When our bucket dumps, it hangs from two hooks, each of which holds on to one of these. It stands out from a flat bail leg, 6 mm thick and 17.5 mm wide; take its centre and the leg's front face as datums.

The hook is a plate that lies 0.75 to 8.75 mm in front of the leg. It pulls down with 100 N, and the back of its throat is 4 mm to one side of your centre. Before that, the sinking leg drives your piece down the hook's sloping nose, with only the bail's weight to push, so it must slide well.

Behind the leg there is 5 mm to a wall. At the bottom of the stroke another piece comes up to 7 mm below your centre there. The joint must never work loose. 120 a year.

The pin is a plain round stud, turned from S235 and soft enough to peen. Round suits both jobs: it slides down the nose and settles in the throat.

At 7 mm diameter it leaves 0.5 mm to the back of the throat. It stands out 8.5 mm, so it ends just short of the hook's front face, and a 0.5 mm chamfer breaks its edge.

A 6 mm tail goes through the leg and is peened behind it to a head of 9 mm diameter, 1.6 mm high. That fits the space to the wall and clears the piece below by 2.5 mm. The shoulder in front and the head behind clamp the leg, with no thread to loosen.

The tail is the weak section. With all 100 N at the pin's very end, it sees 100 x 8.5 / 21.2 = 40 MPa, well inside S235.

The part in FreeCAD (millimetres):

```python
"""Catch pin. Z runs out along its axis from the wall behind the leg; the leg's front face is at z = LEG_OUT."""

import FreeCAD as App
import Part
from FreeCAD import Vector

PLAY, SPAN_PLAY = 0.3, 0.75  # between faces that move; on each face of the castings that span the body
TAIL_D = 6
TAIL_HEAD = (1.5, 1.6)  # peened end: overhang, height
CATCH_D, CATCH_L = 7, 8.5
LEG_T = 6
LINK_T = 4
LEG_IN = PLAY + LINK_T + SPAN_PLAY
LEG_OUT = LEG_IN + LEG_T

over, high = TAIL_HEAD
edge = 0.5
profile = [  # (radius, out)
    (0, LEG_IN - high),
    (TAIL_D / 2 - over, LEG_IN - high),
    (TAIL_D / 2 + over, LEG_IN - high / 2),
    (TAIL_D / 2 + over, LEG_IN),
    (TAIL_D / 2, LEG_IN),
    (TAIL_D / 2, LEG_OUT),
    (CATCH_D / 2, LEG_OUT),
    (CATCH_D / 2, LEG_OUT + CATCH_L - edge),
    (CATCH_D / 2 - edge, LEG_OUT + CATCH_L),
    (0, LEG_OUT + CATCH_L),
]

points = [Vector(r, 0, z) for r, z in profile]
face = Part.Face(Part.makePolygon(points + points[:1]))
result = face.revolve(Vector(0, 0, 0), Vector(0, 0, 1), 360)
Part.show(result)
```
